- A robot's cable bundle lies as a flat coil under the waist. This part turns with the waist and leads the bundle from the coil up the central tube, so that its upright stretch is not twisted.
- Datum: waist axis, and the top of the bottom plate.
- Tube: 35 mm bore, shared with the bundle; the part goes in from below.
- Top: held to a post whose face is 13 mm from the axis, by M5 screws at 221 and 236 mm.
- Bottom: a clip with an M5 screw, 54 mm from the axis on the side away from the post.
- Free height for its lower end: above 0.5 mm, where a liner ends.
- Drag of the coil: taken as 20 N sideways at the clip.
- 1,200 a year.

The tube is mostly full of cable, so the guide must be thin there. I fold it from 3 mm S355 as a strip 16 mm wide. Set 13 mm from the axis, its corners reach a radius of 15.3 mm and clear the bore by 2.2 mm.

The upright is 242 mm long, with two 5.5 mm holes near its top. The foot is 87 mm long and passes under the axis to the other side, with an M5 thread 67 mm from the upright's face. It rides 3 mm above the plate, 2.5 mm over the liner, so the end of the clip's screw may stand out a little below.

Sideways drag of 20 N twists the upright by about 1.5° and bends it by some 0.3 mm, which the coil does not notice.

A thread in 3 mm sheet is short, but it holds only a clip. The edges are tumbled before painting, because the bundle lies against them.

CAD program (CadQuery, mm):

```python
"""Cable guide. y = 0 is the post's face and z = 0 the foot's underside, 3 mm above the bottom plate; the waist axis stands at y = 13.
PLATE_LEVEL (the plate's top) and TABLE_TOP (the deck that the post stands on) count from the floor, 6 mm below the plate's top."""

import cadquery as cq

CLEARANCE = {3: 3.4, 4: 4.5, 5: 5.5, 6: 6.6, 8: 9, 10: 11}
PLATE_LEVEL = 6


def angle(wide, thick, foot, upright):
    """Sheet with one bend: its foot lies on z = 0 and runs along y, and its upright stands on y = 0."""
    radius = 1.5 * thick
    r = radius + thick
    return (
        cq.Workplane("YZ")
        .moveTo(foot, 0)
        .lineTo(foot, thick)
        .lineTo(r, thick)
        .tangentArcPoint((thick, r), relative=False)
        .lineTo(thick, upright)
        .lineTo(0, upright)
        .lineTo(0, r)
        .tangentArcPoint((r, 0), relative=False)
        .close()
        .extrude(wide / 2, both=True)
    )


TABLE_TOP = 210
POST_X = 13
POST_CLAMP = 32
GUIDE_LOW = PLATE_LEVEL + 3
GUIDE_SCREW = 17
GUIDE_CLIP = -54
GUIDE_HOLES = [(0, TABLE_TOP + height - GUIDE_LOW) for height in (GUIDE_SCREW, POST_CLAMP)]
GUIDE_THICK = 3

piece = angle(16, GUIDE_THICK, POST_X - GUIDE_CLIP + 20, GUIDE_HOLES[1][1] + 9)

# post screws
piece = (
    piece.copyWorkplane(cq.Workplane("XZ"))
    .pushPoints(GUIDE_HOLES)
    .hole(CLEARANCE[5], GUIDE_THICK)
)

# clip screw, tapped M5
piece = (
    piece.copyWorkplane(cq.Workplane("XY", origin=(0, 0, GUIDE_THICK)))
    .pushPoints([(0, POST_X - GUIDE_CLIP)])
    .hole(5, GUIDE_THICK)
)

result = piece
```
